We need the skin of a blast cabinet's left side door. Measure y rearward from the cabinet's middle and z from the ground. The opening runs from y −247 to 245 and z 955 to 1,437, its upper front cut off at 39° from y 17 or so. The skin stands 6 mm off the frame on a 25 mm wide foam gasket, which pushes back with about 190 N in all. A hinge leaf is fixed along the rear edge, its axis at y 272. One latch lever turns on a 6 mm stud at y −259, z 1,119, on an outside pad 18 × 70 mm. A 38 mm wide stiffener crosses the inside from y 92, z 1,398 to y −135, z 984. Grit strikes the inner face. 3,000 a year, and as many of the opposite hand.

The gasket pushes all round, but only a hinge and one lever hold the door, so a flat sheet would bow and leak. I press a 14 mm dish into 1.5 mm DC01, with 45° walls and 5 mm inside radii that draw without tearing. The numbers pay for press tools: the blank is laser-cut, then dished, trimmed and pierced.

Round the dish I leave a flat rim 32 mm wide. After the bend's radius about 29 mm of it is truly flat, enough for the 25 mm gasket, the hinge leaf and the lever's pad. The outline is 534 × 536 mm with 58 mm corners and follows the 39° slope, so it laps the opening by 21 mm, and by 33 at the sill.

The only hole is 6 mm, for the pressed-in lever stud. Powder coating follows the welding.

The part in CadQuery (millimetres):

```python
"""Door left. It is drawn as the right door and mirrored: in the result x runs forward from the cabinet's middle, y up from 888 above the ground, and z outward from the rim's inner face."""

from math import radians, tan
import cadquery as cq

WAIST_Z = 888
SHEET = 1.5
DOOR_FRONT, DOOR_REAR, DOOR_PEAK, DOOR_SLOPE, DOOR_BOTTOM, DOOR_TOP, DOOR_CORNER = -268, 266, 10, 39, 922, 1458, 58
DOOR_SHEET = SHEET
DOOR_RIM = 32
DOOR_DISH = 14
DOOR_DISH_R = 5
LEVER_Y = -259
LEVER_Z = 1119
LEVER_STUD = 6


def tand(angle):
    return tan(radians(angle))


DOOR_OUTLINE = [(y, z - WAIST_Z) for y, z in ((DOOR_FRONT, DOOR_BOTTOM), (DOOR_REAR, DOOR_BOTTOM), (DOOR_REAR, DOOR_TOP), (DOOR_PEAK, DOOR_TOP),
                                              (DOOR_FRONT, DOOR_TOP - (DOOR_PEAK - DOOR_FRONT) * tand(DOOR_SLOPE)))]


def inset(by, height):
    """The door's outline at a height, with its edges moved inward; radii stay concentric."""
    return (
        cq.Workplane("XY", origin=(0, 0, height))
        .polyline(DOOR_OUTLINE)
        .close()
        .offset2D(-DOOR_CORNER)
        .offset2D(DOOR_CORNER - by)
    )


def door_form(lift):
    """All that lies behind one face of the pressed door: its inner face at lift 0, its outer one a sheet higher."""
    dish = inset(DOOR_RIM - lift * tand(22.5), lift).extrude(DOOR_DISH, taper=45)
    form = inset(0, -DOOR_RIM).extrude(DOOR_RIM + lift).union(dish)
    form = (
        form.faces("|Z")
        .faces(">Z[-2]")
        .wires(cq.selectors.LengthNthSelector(0))
        .edges()
        .fillet(DOOR_DISH_R + DOOR_SHEET - lift)
    )
    return form.faces(">Z").edges().fillet(DOOR_DISH_R + lift)


def make_door_right():
    """A pressed dish with a flat rim for the gasket; z = 0 is the rim's inner face."""
    stud = (
        cq.Workplane("XY")
        .center(LEVER_Y, LEVER_Z - WAIST_Z)
        .circle(LEVER_STUD / 2)
        .extrude(DOOR_SHEET)
    )
    return door_form(DOOR_SHEET).cut(door_form(0)).cut(stud)


part = make_door_right()

result = part.mirror("YZ")
```
